- Purpose: shut the open side of a drive tower that holds a worm gear on a robot's arm joint.
- Datum: the joint's axis on the tower's rim face; x rearward, y up, mm.
- Tower outline: (-53, -106), (86, -106), (86, 14), (59, 43), (-31, 43), (-41, 32), (-53, -15). All corners but the lower two are rounded 4.
- M3 threads in the rim at (-49, -102), (82, -102), (69, 26) and (-33, 34.5).
- The joint's turning shaft and its sensor end 1 mm inside the rim face.
- An inspection opening is wanted at (38, -56), shut by a blanking grommet for a 20 mm hole in a 5 mm wall.
- Nothing limits the outside. It takes knocks from door frames, and rain.
- Yearly need: 150.

With a shaft turning 1 mm behind it, the cover has to be flat inside and must not dish when struck. All stiffening therefore stands on the outside.

It is milled from 6061 plate: a 2.5 mm skin to the tower's outline, with three level ribs 6 mm wide that stand another 2.5 proud. They cross the upper part, where the shaft's end lies behind the skin. A plain 5 mm plate would be as safe but about 1.7 times as heavy.

The blanking grommet needs a 5 mm wall, so a raised pad of 60 × 40 surrounds the 20 mm port. It has the same height as the ribs, so one depth of cut clears everything between them. Four 3.4 holes take M3 screws into the rim. The joint is flat metal on metal, and is bedded in sealant.

The part in CadQuery (millimetres):

```python
"""Shoulder cover."""

import cadquery as cq

CARRIER_REAR = 42
TABLE_Z = 214
SHOULDER_Z = 320
TOWER_COVER_T = 2.5
TOWER_SOLE, TOWER_TOP = TABLE_Z - SHOULDER_Z, 43
TOWER_OUTLINE = [(-53, TOWER_SOLE), (86, TOWER_SOLE), (86, 14), (59, TOWER_TOP), (-31, TOWER_TOP), (-41, 32), (-53, -15)]
TOWER_COVER_SCREWS = [(-49, -102), (82, -102), (69, 26), (-33, 34.5)]
CLEAR = {2: 2.4, 2.5: 2.9, 3: 3.4, 4: 4.5, 5: 5.5, 6: 6.6}


def oblong(x0, x1, y0, y1, radius):
    return (
        cq.Workplane("XY")
        .center((x0 + x1) / 2, (y0 + y1) / 2)
        .rect(x1 - x0, y1 - y0)
        .extrude(-TOWER_COVER_T - 2.5)
        .edges("|Z")
        .fillet(radius)
    )


cover = (
    cq.Workplane("XY")
    .polyline(TOWER_OUTLINE)
    .close()
    .extrude(-TOWER_COVER_T)
    .edges("|Z and (not <Y)")
    .fillet(4)
)

for y, x0, x1 in ((26, -24, 56), (8, -36, 76), (-10, -42, 78)):
    cover = cover.union(oblong(x0, x1, y - 3, y + 3, 2.5))
cover = cover.union(oblong(2, 62, -76, -36, 6))

result = (
    cover.faces(">Z")
    .workplane(origin=(0, 0, 0))
    .pushPoints(TOWER_COVER_SCREWS)
    .hole(CLEAR[3])
    .faces(">Z")
    .workplane(origin=(0, 0, 0))
    .pushPoints([(CARRIER_REAR - 4, -56)])
    .hole(20)  # inspection port
)
```
